This is the hollow link between a painting robot's elbow and wrist; 300 a year.

Zero is the elbow's front face, forward positive. The elbow has a 76 mm bore, free for 90 mm, with an O-ring 41 mm in that seals round the link. Four M10 screws come out of it at 41 mm up and down, 25.5 to each side, with a slip hole for a 6 mm pin 48 mm to the right, looking forward. The wrist's face is at 498, with a 76 mm bore, an O-ring round its mouth, four M5 threads on a 95 mm circle, 35° either side of level, and a slip hole for a 4 mm pin 47.5 mm below centre. Both pins are pressed into the link.

A steel tube, 31.75 mm in diameter, turns inside in two 30 × 42 × 7 bearings, at -80 to -73 and 516 to 523. The front one locates it, held by a 68 mm ring with three M4 on a 55 mm circle. Allow 40 K of warming.

Bending at the elbow: 1,030 N·m at peak drive, 2,400 in a crash. For 400 mm behind the wrist, stay within 120 mm. Grease inside, paint outside.

Weight here loads the elbow's drive, so the link is a tube of A356, sand cast round one long core. It is 85 mm outside with a 7 mm wall: W = 30,900 mm³, so 1,030 N·m gives 33 MPa and a crash 78 MPa.

It flares to 137 mm behind, round the M10 threads and an O-ring groove, and to 105 mm at the tip, inside the 120 mm limit. Scoops behind the tip make room for the M5 heads. The raw casting is neither flat nor square enough for them to bear on, so each seat is spot-faced 9.5 mm wide, by a cutter drawn back through its hole. It takes off 2 mm, as the raw seat can lie over 1 mm out. The tip reaches its full width only in front of the seats, so the cut breaks out at the rim; in the full width it would leave a lip of 0.25 mm.

A milled spigot of 75.9 mm at each end centres the joint and carries a bearing.

Aluminium grows more than steel: 11 × 10⁻⁶ × 596 mm × 40 K = 0.26 mm. The front bearing stands 0.1 mm out of a tight seat, so the ring clamps it. The rear seat is 0.02 mm wide of the bearing and 1 mm too deep, so that one can slide.

Two small pads stand on top of the tube.

CAD program (CadQuery, mm):

```python
"""Forearm. z runs forward from the elbow's axis, so the brief's zero, the elbow's front face, lies at z = 340; x points up."""

import math
import cadquery as cq

FOREARM_LENGTH = 920
DRAFT, STOCK = 1.2, 3  # sand castings
LEAD_IN = 0.5
MILLED_PLAY = 0.1
TIGHT = 0.01
CORD = 2
GROOVE_WIDTH, GROOVE_DEPTH = 2.65, 0.75  # for an O-ring's cord; times the cord
PITCH = {4: 0.7, 10: 1.5}
TAP_DRILL = {4: 3.3, 10: 8.5}
CLEAR = {5: 5.5}
TUBE_BEARING = (30, 42, 7)  # 6806


def polar(r, angle):
    return r * math.cos(math.radians(angle)), r * math.sin(math.radians(angle))


NOSE_FACE = 340
DOWEL = (6, 16)
FOREARM_SCREWS = [(41, 25.5), (-41, 25.5), (-41, -25.5), (41, -25.5)]  # the M10 screws that come out of the elbow
NOSE_DOWEL, TIP_DOWEL, SMALL_DOWEL = (0, 48), (-47.5, 0), (4, 12)  # the pins clock the forearm on the elbow, and the wrist on the forearm
SPIGOT, FOREARM_FROM, TUBE_D, TUBE_WALL = 76, 260, 85, 7
FLARE_D, WAIST_D, COLLAR_D, COLLAR_Z = 137, 99, 104, (394, 405)
TIP_FLARE, TIP_FACE, TIP_D, TIP_SCREW_SEAT, TIP_STEP = (775, 825.5), 838, 105, 826, 1  # the step lies at the screws' seats, so that their spot-faces break out and leave no thin lip
TIP_SPOT = (9.5, 2)  # the spot-face under each M5 head: diameter, and what it takes off the raw casting
TIP_SCREW_ANGLES = (55, 125, 235, 305)
TIP_SCREWS = [polar(47.5, angle) for angle in TIP_SCREW_ANGLES]
FOREARM_PADS, FOREARM_PAD, FOREARM_PAD_TOP = (457, 757), (40, 14), 46
FLOAT, FLOAT_PLAY = 1, 0.02  # behind the rear bearing's outer ring, and round it (G7)
RETAINER, RETAINER_GRIP = (39, 68, 1.21), 0.1  # bore, outside, thickness; how far the front bearing stands out of its seat
RETAINER_SCREWS = [polar(27.5, angle) for angle in (60, 180, 300)]
RETAINER_PLAY, RETAINER_RIM = 0.3, 2  # a rim round its recess centres it
NOSE_GLAND = 116  # outside the forearm's screws
LARGE_END = 57  # the large mitre gear's end, from its apex

FOREARM_END = FOREARM_LENGTH - LARGE_END
SPIGOT_END, RETAINER_FLOOR = FOREARM_END + RETAINER_RIM, FOREARM_END - RETAINER_GRIP


def spin(profile):
    """Revolves a half section (r, z) about z."""
    return cq.Workplane("XZ").polyline(profile).close().revolve(360, (0, 0, 0), (0, 1, 0))


def drill_point(d):
    return d / 2 / math.tan(math.radians(59))


def spin_at(places, profile):
    tool = spin(profile).val()
    return cq.Workplane("XY").pushPoints(places).eachpoint(lambda at: tool.moved(at))


def blind_holes(places, top, d, depth, way):
    """Drilled holes that run from top along z, up or down (way 1 or -1)."""
    end = top + way * depth
    return spin_at(places, [(0, top), (d / 2, top), (d / 2, end), (0, end + way * drill_point(d))])


def tapped_holes(places, top, d, depth, way):
    """Tapped holes: depth is the thread's length."""
    core, end = TAP_DRILL[d], top + way * depth
    floor = end + way * 1.6 * PITCH[d]
    return spin_at(places, [
        (0, top), (d / 2, top), (d / 2, end), (core / 2, end), (core / 2, floor), (0, floor + way * drill_point(core))])


def forearm_outside():
    r, spigot = TUBE_D / 2, SPIGOT / 2 + 2.5
    body = (
        cq.Workplane("XZ")
        .moveTo(0, FOREARM_FROM - 2)
        .lineTo(spigot, FOREARM_FROM - 2)
        .lineTo(spigot, NOSE_FACE - 2)
        .lineTo(FLARE_D / 2, NOSE_FACE - 2)
        .lineTo(FLARE_D / 2, NOSE_FACE + 3)
        .radiusArc((WAIST_D / 2, COLLAR_Z[0] - 1), 90)
        .lineTo(COLLAR_D / 2, COLLAR_Z[0] + 1)
        .lineTo(COLLAR_D / 2, COLLAR_Z[1])
        .lineTo(r, COLLAR_Z[1] + 2)
        .lineTo(r, TIP_FLARE[0])
        .lineTo(TIP_D / 2 - TIP_STEP, TIP_FLARE[1])
        .lineTo(TIP_D / 2, TIP_FLARE[1] + TIP_STEP)
        .lineTo(TIP_D / 2, TIP_FACE + 2)
        .lineTo(spigot, TIP_FACE + 2)
        .lineTo(spigot, SPIGOT_END + 2)
        .lineTo(0, SPIGOT_END + 2)
        .close()
        .revolve(360, (0, 0, 0), (0, 1, 0))
    )
    # the collar's three edges, then the start of the tip's flare
    body = body.edges(cq.selectors.BoxSelector((-1, -1, COLLAR_Z[0] + 0.5), (1, 1, COLLAR_Z[1] + 2.5))).fillet(2.5)
    body = body.edges(cq.selectors.BoxSelector((-1, -1, TIP_FLARE[0] - 1), (1, 1, TIP_FLARE[0] + 1))).fillet(60)

    for z in FOREARM_PADS:
        pad = (
            cq.Workplane("XZ", origin=(FOREARM_PAD_TOP - 7, 0, z))
            .rect(14, FOREARM_PAD[1])
            .extrude(FOREARM_PAD[0] / 2, taper=DRAFT)
            .faces("<Y").edges().fillet(3)
            .mirror("XZ", union=True)
        )

        def at_root(edge):
            """Whether an edge lies where the pad meets the tube."""
            return all(
                abs(math.hypot(p.x, p.y) - r) < 0.01 and abs(p.z - z) < FOREARM_PAD[1] / 2 + 0.1
                for p in (edge.startPoint(), edge.endPoint())
            )

        body = body.union(pad).edges().filter(at_root).fillet(2.8)

    # room for the tip's screws
    scoop = (
        cq.Workplane("XY", origin=(0, 0, TIP_SCREW_SEAT - TIP_SPOT[1]))
        .polyline([(-2.2, 0), (20, -24), (20, 24)]).close()
        .extrude(TIP_FLARE[0] - TIP_SCREW_SEAT - 10)
        .edges("<X").fillet(6)
        .translate((r + 0.2, 0, 0))
    )
    for angle in TIP_SCREW_ANGLES:
        body = body.cut(scoop.rotate((0, 0, 0), (0, 0, 1), angle))
    return body


def forearm_room():
    r, neck = TUBE_D / 2 - TUBE_WALL, TUBE_BEARING[1] / 2 - 2.5
    return spin([
        (0, FOREARM_FROM - 30), (neck, FOREARM_FROM - 30), (neck, FOREARM_FROM + 12), (29, FOREARM_FROM + 24),
        (29, NOSE_FACE), (r, COLLAR_Z[0] - 20), (r, TIP_FLARE[1] - 10), (29, TIP_FACE - 4),
        (29, FOREARM_END - 20), (neck, FOREARM_END - 11), (neck, FOREARM_END + 30), (0, FOREARM_END + 30)])


part = forearm_outside().cut(forearm_room())
spigot = (SPIGOT - MILLED_PLAY) / 2

# nose: spigot and face, O-ring groove, rear bearing's seat
seat = (TUBE_BEARING[1] + FLOAT_PLAY) / 2
part = (
    part
    .cut(spin([
        (0, FOREARM_FROM - 2 * STOCK), (0, FOREARM_FROM), (spigot - 1.5, FOREARM_FROM), (spigot, FOREARM_FROM + 1.5),
        (spigot, NOSE_FACE), (FLARE_D / 2 + 2, NOSE_FACE), (FLARE_D / 2 + 2, FOREARM_FROM - 2 * STOCK)]))
    .cut(
        cq.Workplane("XY", origin=(0, 0, NOSE_FACE))
        .circle(NOSE_GLAND / 2 + GROOVE_WIDTH).circle(NOSE_GLAND / 2)
        .extrude(GROOVE_DEPTH * CORD))
    .cut(spin([
        (0, FOREARM_FROM), (seat + LEAD_IN, FOREARM_FROM), (seat, FOREARM_FROM + LEAD_IN),
        (seat, FOREARM_FROM + TUBE_BEARING[2] + FLOAT), (0, FOREARM_FROM + TUBE_BEARING[2] + FLOAT)]))
    .cut(tapped_holes(FOREARM_SCREWS, NOSE_FACE, 10, 20.5, 1))
    .cut(blind_holes([NOSE_DOWEL], NOSE_FACE, DOWEL[0], DOWEL[1] / 2 + 1, 1))
)

# tip: spigot and face, the retainer's recess and the front bearing's seat
recess, seat = (RETAINER[1] + RETAINER_PLAY) / 2, (TUBE_BEARING[1] - TIGHT) / 2
part = (
    part
    .cut(spin([
        (0, SPIGOT_END + 2 * STOCK), (0, SPIGOT_END), (spigot - LEAD_IN, SPIGOT_END), (spigot, SPIGOT_END - LEAD_IN),
        (spigot, TIP_FACE), (TIP_D / 2 + 2, TIP_FACE), (TIP_D / 2 + 2, SPIGOT_END + 2 * STOCK)]))
    .cut(spin([
        (0, SPIGOT_END), (recess + LEAD_IN, SPIGOT_END), (recess, SPIGOT_END - LEAD_IN), (recess, RETAINER_FLOOR),
        (seat + LEAD_IN, RETAINER_FLOOR), (seat, RETAINER_FLOOR - LEAD_IN),
        (seat, FOREARM_END - TUBE_BEARING[2]), (0, FOREARM_END - TUBE_BEARING[2])]))
    .cut(tapped_holes(RETAINER_SCREWS, RETAINER_FLOOR, 4, 9, -1))
    .cut(
        cq.Workplane("XY", origin=(0, 0, TIP_FACE))
        .pushPoints(TIP_SCREWS).circle(CLEAR[5] / 2)
        .extrude(TIP_SCREW_SEAT - TIP_FACE - 0.5))
    .cut(blind_holes([TIP_DOWEL], TIP_FACE, SMALL_DOWEL[0], SMALL_DOWEL[1] / 2 + 1, -1))
    .cut(
        cq.Workplane("XY", origin=(0, 0, TIP_SCREW_SEAT))
        .pushPoints(TIP_SCREWS).circle(TIP_SPOT[0] / 2)
        .extrude(-6))  # by a cutter drawn back through each hole
)

result = part
```
